The wrist of a light robot arm turns with a 12 mm shaft, and this gear drives that shaft. It fills the 15 mm between a shoulder on the shaft, 16 mm in diameter, and the wrist bearing's inner ring. A parallel key 4 x 4 x 12 mm stands 1.5 mm out of the shaft, midway in that space.

The pinion is plain C45 steel, not hardened, module 1, 20 degrees, with 20 teeth, on centres of 32 mm. Its 10 mm face begins 2 mm from the shoulder. Torque at the wrist is 3.7 N m, with peaks of 7. Travel is 110 degrees in all.

Weight matters, as the part sits far out on the arm. Quantity: five a year.

Low weight and short travel favour aluminium. In 7075-T6 the gear weighs about a third of a steel one, and it never makes a full turn, so wear stays modest against the steel pinion, which is still the harder of the two.

It has 44 teeth on a 46 mm blank, turned and then hobbed. The toothed disc is 8 mm wide, starts 3 mm from the shoulder and lies in the middle of the pinion's face. A hub 18 mm in diameter runs out on both sides to the full 15 mm, so the gear is located end to end without rings.

At 7 N m a tooth carries 7 / 0.022 = 318 N. The key carries 7 / 0.006 = 1,170 N, on 1.5 mm of height and 8 mm of straight length. That is about 97 MPa, well within this alloy.

The 1.8 mm deep keyway leaves only 1.2 mm of hub above its middle, and 0.95 mm at its corners. The disc backs nearly all of the key's straight length, so the thin part carries little.

The model, in FreeCAD:

```python
"""Wrist gear.

z runs along the shaft from the middle of the arm: the shaft's shoulder is at z = 24, the bearing's inner ring at z = 39.
"""

import math
import FreeCAD as App
import Part
from FreeCAD import Vector

EASE = 0.3
JOURNAL = 12
MODULE, BACKLASH = 1, 0.08
KEY_B = 4
KEY_WAY = 1.8
FOREARM_IN = 39
SPACER_D = 18
GEAR_FACE = 8
WRIST_TEETH = 44
WRIST_GEAR_X = 24
WRIST_GEAR_TEETH_X = 27
UP = Vector(0, 0, 1)
SIDES = (-1, 1)


def half(section):
    """A half section (radius, z), ready to revolve about z."""
    points = [Vector(r, 0, z) for r, z in section]
    return Part.Face(Part.makePolygon(points + points[:1]))


def tooth_gaps(teeth, z0, z1):
    """The gaps between the teeth of a 20 degree involute spur gear; one tooth points along x."""
    pitch, pressure = MODULE * teeth / 2, math.radians(20)
    base, root, out = pitch * math.cos(pressure), pitch - 1.25 * MODULE, pitch + 1.1 * MODULE

    def involute(a):
        return math.tan(a) - a

    def point(r, side):
        spread = math.pi / 2 / teeth + BACKLASH / 2 / pitch - involute(pressure) + involute(math.acos(base / r))
        return Vector(r * math.cos(spread), side * r * math.sin(spread), z0)

    # the root circle lies outside the base circle, so the flanks run all the way down
    low, high = [[point(r, side) for r in (root, (root + out) / 2, out)] for side in SIDES]
    tip = Vector(out + MODULE, 0, z0)
    wire = Part.Wire([
        Part.Arc(*low).toShape(),
        Part.makeLine(low[-1], tip),
        Part.makeLine(tip, high[-1]),
        Part.Arc(*high[::-1]).toShape(),
        Part.makeLine(high[0], low[0]),
    ])
    gap = Part.Face(wire).extrude(UP * (z1 - z0))
    return [gap.rotated(Vector(0, 0, 0), UP, (k + 0.5) * 360 / teeth) for k in range(teeth)]


def keyway(bore_d, width, depth, z0, z1):
    return Part.makeBox(bore_d / 2 + depth, width, z1 - z0, Vector(0, -width / 2, z0))


def tip_r(teeth):
    return MODULE * (teeth + 2) / 2


BORE_R, SPACER_R, TIP_R = JOURNAL / 2, SPACER_D / 2, tip_r(WRIST_TEETH)
TEETH_END = WRIST_GEAR_TEETH_X + GEAR_FACE

WRIST_GEAR = [
    (BORE_R + EASE, WRIST_GEAR_X),
    (SPACER_R - EASE, WRIST_GEAR_X),
    (SPACER_R, WRIST_GEAR_X + EASE),
    (SPACER_R, WRIST_GEAR_TEETH_X),
    (TIP_R - EASE, WRIST_GEAR_TEETH_X),
    (TIP_R, WRIST_GEAR_TEETH_X + EASE),
    (TIP_R, TEETH_END - EASE),
    (TIP_R - EASE, TEETH_END),
    (SPACER_R, TEETH_END),
    (SPACER_R, FOREARM_IN - EASE),
    (SPACER_R - EASE, FOREARM_IN),
    (BORE_R + EASE, FOREARM_IN),
    (BORE_R, FOREARM_IN - EASE),
    (BORE_R, WRIST_GEAR_X + EASE),
]

# half a tooth round, so that the seam of the blank falls in a gap
section = half(WRIST_GEAR).rotated(Vector(0, 0, 0), UP, 180 / WRIST_TEETH)
part = section.revolve(Vector(0, 0, 0), UP, 360)
part = part.cut(keyway(JOURNAL, KEY_B, KEY_WAY, WRIST_GEAR_X, FOREARM_IN))
part = part.cut(tooth_gaps(WRIST_TEETH, WRIST_GEAR_TEETH_X, TEETH_END))

result = part
Part.show(result)
```
